Design the rear cross member of a removable cloth roof for a farm cart, 60 a year.

X is from the centre line. Its underside sits at height 1,870 on three upright posts, 30 square, at x −672, 0 and +672. Its ends are welded to two 30 square side rails, which spread by 7° each toward the front; on the member's middle line their inner faces are 1,403 apart. A 20 round ridge tube stands on its top at the centre, and that tube has no other opening at this end.

A 5.5 lamp cable comes up the centre post and runs beneath the member to the rail on the plus side. It is held by push-in clips for a 6.5 hole.

Wind may lift the roof with 240 N spread along the member. The finished frame is hot-dip galvanised in one piece.

Strength decides little here. 240 N spread over 1,403 gives about 10 N m between two posts, and 30 x 30 x 1.5 tube in S235 sees some 7 MPa. I choose it because it matches the posts and rails at every weld.

It is sawn with a 7° mitre at each end, so that it fits between the spreading rails without a gap to fill.

The zinc bath sets the holes. Once welded, the rails shut both ends, and trapped air or liquid could burst the tube. A 10 hole in the underside at x ±630, just inside each outer post, drains it. A third 10 hole, in the top at the centre, lies under the foot of the ridge tube and vents that tube through this one.

Three 6.5 holes in the underside, at 150, 370 and 590, take the cable clips. They are drilled in the same jig, before the zinc, so the coating is not broken later.

CAD program (OpenSCAD, mm):

```openscad
// Rear bow, the roof's rear cross member. The origin is the middle of the tube, at height 1,885; z is up and the cart's front is toward -y.

$fn = 96;
eps = 0.01;

SIDES = [-1, 1];
DRAIN_D = 10;
CANOPY_W = 30;
CANOPY_H = 30;
CANOPY_WALL = 1.5;
CLIP_HOLE = 6.5;
POST_Y = 75;
ROOF_HALF = 730;
ROOF_SPLAY = 7;
ROOF_REAR = POST_Y + CANOPY_W / 2;

CLIP_X = [150, 370, 590];
DRAIN_X = [for (s = SIDES) s * 630];  // drains for the zinc bath

function roof_half(y) = ROOF_HALF + (ROOF_REAR - y) * tan(ROOF_SPLAY);

half = roof_half(POST_Y) - CANOPY_W / cos(ROOF_SPLAY);

module rounded_rectangle(w, h, r) {
    offset(r = r) square([w - 2 * r, h - 2 * r], center = true);
}

module tube_section(w, h, wall) {
    difference() {
        rounded_rectangle(w, h, 2 * wall);
        rounded_rectangle(w - 2 * wall, h - 2 * wall, wall);
    }
}

// Plan of the bow between its two mitres.
module mitred_plan() {
    y = CANOPY_W / 2 + 1;
    run = y * tan(ROOF_SPLAY);
    polygon([
        [-half - run, -y],
        [half + run, -y],
        [half - run, y],
        [-half + run, y]
    ]);
}

// A hole through one wall, whose middle is at height z.
module wall_hole(x, z, d) {
    translate([x, 0, z])
        cylinder(d = d, h = CANOPY_WALL + 2 * eps, center = true);
}

wall_z = (CANOPY_H - CANOPY_WALL) / 2;

difference() {
    intersection() {
        rotate([90, 0, 90])
            linear_extrude(height = 2 * (half + 10), center = true)
                tube_section(CANOPY_W, CANOPY_H, CANOPY_WALL);
        linear_extrude(height = CANOPY_H + 2, center = true)
            mitred_plan();
    }

    for (x = DRAIN_X) wall_hole(x, -wall_z, DRAIN_D);
    for (x = CLIP_X) wall_hole(x, -wall_z, CLIP_HOLE);

    // ridge vent
    wall_hole(0, wall_z, DRAIN_D);
}
```
